Piston for a 40 mm air cylinder that brakes itself at both ends with trapped air. Datum: the front face that lands on the bumper.
- The bumper faces allow 20 mm between front and rear faces.
- Rod: 13.95 mm, shoulder 17 mm ahead of the datum, M10 x 1 stud 16 mm long.
- Front end of stroke: an 18 mm cushion seal in the head, its lip 7 mm ahead of the datum, must be shut over the last 11 mm or so. Behind it is a 20 mm bore, 22.6 mm deep from the datum.
- Rear end: a fixed 12 mm spear comes to 5 mm behind the datum. The piston carries its 12 x 18 seal, groove 4.8 mm wide.
- Two U-cups, 40 x 32, grooves 3.5 wide; one guide ring, 5.6 x 1.5.
- Peaks of 17 bar. A spanner with two 4 mm pins, 24 mm apart, tightens it. 500 a year.

6061-T6 keeps the moving mass low and turns easily. The body is 39.4 mm across. The PTFE guide ring, between two U-cups facing away from each other, keeps the metal off the bore.

The front spear is 18 mm across and 20 mm long, tapered at the tip to find the floating seal, and stops 2.6 mm short of the bore's floor. It also houses the rod's socket and thread. That frees the piston's rear for a 14 mm pocket, 18 mm deep, which swallows the fixed spear with 3 mm to spare. Both cushions thus fit without a longer piston.

The rear seal's groove lies 1.2 mm inside the rear face. The spanner holes in that face come within 1 mm of it, and within 2 mm of the U-cup groove outside it. The thread runs through into the pocket, so the locker on the stud must also seal it.

The model, in OpenSCAD:

```openscad
// Piston.

$fn = 96;
eps = 0.01;

BREAK = 0.3;
M10_FINE_D = 10;
BORE = 40;
ROD_SIZE = 14;
LIP = 1.2;  // metal beside a groove
FRONT_SPEAR_D = 18;
REAR_SPEAR_D = 12;
SPEAR_L = 20;
SPEAR_LEAD = 1;  // the tip's lead-in
SPEAR_ROOM = 2;  // the way for the air round a spear, on the diameter
CUSHION_GROOVE_W = 4.8;
CUSHION_GROOVE_DEPTH = 3;
PISTON_L = 20;
PISTON_D = 39.4;
PISTON_LIP = 2;
PISTON_SOCKET = 3;
POCKET_D = REAR_SPEAR_D + SPEAR_ROOM;  // takes the rear spear
POCKET_DEPTH = 18;
CUP_ROOT = 32;
CUP_W = 3.5;
GUIDE_W = 5.6;
GUIDE_T = 1.5;
GUIDE_ROOM = 0.1;
GUIDE_ROOT = BORE - GUIDE_ROOM - 2 * GUIDE_T;
GUIDE_GROOVE = GUIDE_W + GUIDE_ROOM;
// one pin spanner turns piston and rear cap
SPANNER_D = 4;
SPANNER_DEPTH = 4;
SPANNER_PITCH = 24;
CUPS_AT = [PISTON_LIP, PISTON_L - PISTON_LIP - CUP_W];
GUIDE_AT = (PISTON_L - GUIDE_GROOVE) / 2;
PISTON_CUSHION_AT = PISTON_L - LIP - CUSHION_GROOVE_W;

function pair(pitch, middle = 0) = [middle - pitch / 2, middle + pitch / 2];

// Corners of a cushion spear, from its tapered tip to its shoulder.
function spear(d, tip, shoulder) =
    [[d - 2 * SPEAR_LEAD, tip], [d, tip + 2 * SPEAR_LEAD], [d, shoulder]];

// A round piece, from [diameter, z] corners.
module turned(points) {
    rotate_extrude()
        polygon([for (p = points) [p[0] / 2, p[1]]]);
}

module ring(inner, outer, start, width) {
    turned([[inner, start], [outer, start], [outer, start + width], [inner, start + width]]);
}

// A shallow seat, from its chamfered mouth to its floor.
module socket(d, face, floor_z) {
    inward = sign(floor_z - face);
    mouth = face - inward * eps;
    turned([
        [0, mouth],
        [d + 2 * BREAK, mouth],
        [d + 2 * BREAK, face],
        [d, face + inward * BREAK],
        [d, floor_z],
        [0, floor_z]
    ]);
}

// The piston with the front cushion's spear
module body() {
    turned(concat(
        [[0, -SPEAR_L]],
        spear(FRONT_SPEAR_D, -SPEAR_L, 0),
        [
            [PISTON_D - 2 * BREAK, 0],
            [PISTON_D, BREAK],
            [PISTON_D, PISTON_L - BREAK],
            [PISTON_D - 2 * BREAK, PISTON_L],
            [0, PISTON_L]
        ]
    ));
}

difference() {
    body();

    for (start = CUPS_AT)
        ring(CUP_ROOT, BORE, start, CUP_W);
    ring(GUIDE_ROOT, BORE, GUIDE_AT, GUIDE_GROOVE);

    // The pocket and seal groove of the rear cushion
    socket(POCKET_D, PISTON_L, PISTON_L - POCKET_DEPTH);
    ring(0, REAR_SPEAR_D + 2 * CUSHION_GROOVE_DEPTH, PISTON_CUSHION_AT, CUSHION_GROOVE_W);

    // The socket centres the rod, and its floor takes the rod's shoulder
    socket(ROD_SIZE, -SPEAR_L, -SPEAR_L + PISTON_SOCKET);
    translate([0, 0, -SPEAR_L - eps])
        cylinder(d = M10_FINE_D, h = SPEAR_L + PISTON_L + 2 * eps);

    for (x = pair(SPANNER_PITCH))
        translate([x, 0, PISTON_L - SPANNER_DEPTH])
            cylinder(d = SPANNER_D, h = SPANNER_DEPTH + eps);
}
```
